- Skirt under a pool cleaning robot, beside an intake slot, that makes the suction sweep along the floor.
- Datum: the pool floor, and the middle of the robot's width.
- Intake slot: 130 mm wide; the skirt stands 15 mm from its edge, toward the robot's middle.
- Tray: underside at 14 mm, floor 2.5 mm thick. Three slots of 12 × 1.2 mm pass through it, at the middle and 48 mm to each side.
- Must leave a gap for sand and leaves to pass under.
- Must give way, in both directions of travel, to domed drain covers 8 mm high; the robot pushes with only about 1 N.
- Chlorinated or salt water, 5 to 35 °C.
- 100,000 a year, fitted by hand and replaceable.

With only 1 N of push, the skirt has to be limp. A 1 mm sheet of EPDM folds either way and stands pool water. A flat shape needs only a steel-rule die, so skirt and fasteners are cut in one stroke.

The blade is as wide as the intake, 130 mm, and ends 4 mm above the floor. Eight slits, 3 mm wide and 6 mm deep, divide its lower edge into nine fingers. They reach up to 10 mm, past the top of an 8 mm cover, so only the fingers that meet the cover have to fold.

Three tabs go up through the tray's slots. Each is 12 mm wide in the slot, spreads by 0.8 mm a side just above the tray's floor and tapers over the next 6 mm. The taper leads it in, the rubber squeezes through, and the barbs hold it without screws or tools.

The part in OpenSCAD (millimetres):

```openscad
// Scraper. A limp skirt beside an intake, so that the suction sweeps under it; it folds back over a drain cover

$fn = 96;

WALL = 2.5;
FLOOR = 14;
SCRAPER_HALF = 65;
SCRAPER_THICK = 1;
SCRAPER_FOOT = 4;
SCRAPER_TABS = [-48, 0, 48];
SCRAPER_TAB = [12, 6];
SCRAPER_BARB = 0.8;
SCRAPER_SLITS = 8;
SCRAPER_SLIT = [3, 6];
TRAY_FLOOR = FLOOR + WALL;
EPS = 0.01;

module barbed_tab() {
    half = SCRAPER_TAB[0] / 2;
    head = SCRAPER_TAB[1];
    side = [
        [half, FLOOR - EPS],
        [half, TRAY_FLOOR],
        [half + SCRAPER_BARB, TRAY_FLOOR],
        [half - 2 * SCRAPER_BARB, TRAY_FLOOR + head]
    ];
    polygon([
        each side,
        for (i = [len(side) - 1 : -1 : 0]) [-side[i][0], side[i][1]]
    ]);
}

// The blade with its barbed tabs and its slits, as it is cut from sheet; y is the height above the floor.
module scraper_outline() {
    slit = SCRAPER_SLIT[0];
    depth = SCRAPER_SLIT[1];
    difference() {
        translate([-SCRAPER_HALF, SCRAPER_FOOT])
            square([2 * SCRAPER_HALF, FLOOR - SCRAPER_FOOT]);
        for (k = [0 : SCRAPER_SLITS - 1]) {
            x = SCRAPER_HALF * (2 * (k + 1) / (SCRAPER_SLITS + 1) - 1);
            translate([x - slit / 2, SCRAPER_FOOT - EPS])
                square([slit, depth + EPS]);
        }
    }
    for (x = SCRAPER_TABS)
        translate([x, 0])
            barbed_tab();
}

linear_extrude(height = SCRAPER_THICK)
    scraper_outline();
```
